On its way up the robot's rear link, the cable harness lies in a shallow recess and is held by two clamp bars. The bars cannot press it against the recess floor, because they sit too high. Fill the difference with something that won't chafe cables.

From the recess floor: the link's rim is 14 mm up and the bar's underside 49 mm up. The floor is flat over a width of 55 mm, and the bar is 24 mm wide along the harness. The bundle is 36 mm across and should be squeezed by about 2 mm, so that it cannot creep while the link swings. Expect dust and some grease. Each robot has two such places, which makes 600 pieces a year.

The thickness is a subtraction: 49 mm less a bundle squeezed to 34 leaves 15 mm. The block then stands 1 mm above the link's rim.

NBR rubber suits it. It grips the cables' jackets without cutting them, gives a little where the bundle is uneven, and stands grease. The block is 50 mm across the link, so it lies on the flat floor with 2.5 mm to spare at each end and does not ride up on the corner radii. Along the harness it is 24 mm, the bar's own width, so the squeeze has support over its whole length.

A plain rectangle with 2 mm corners can be cut by water jet from 15 mm sheet without a mould, which 600 small pieces a year would hardly repay.

The part in CadQuery (millimetres):

```python
"""Clamp liner. Fills the link's recess, so that the bar squeezes the harness"""

import cadquery as cq

LINER_T = 15

result = (
    cq.Workplane("XY")
    .rect(50, 24)
    .extrude(LINER_T)
    .edges("|Z")
    .fillet(2)
)
```
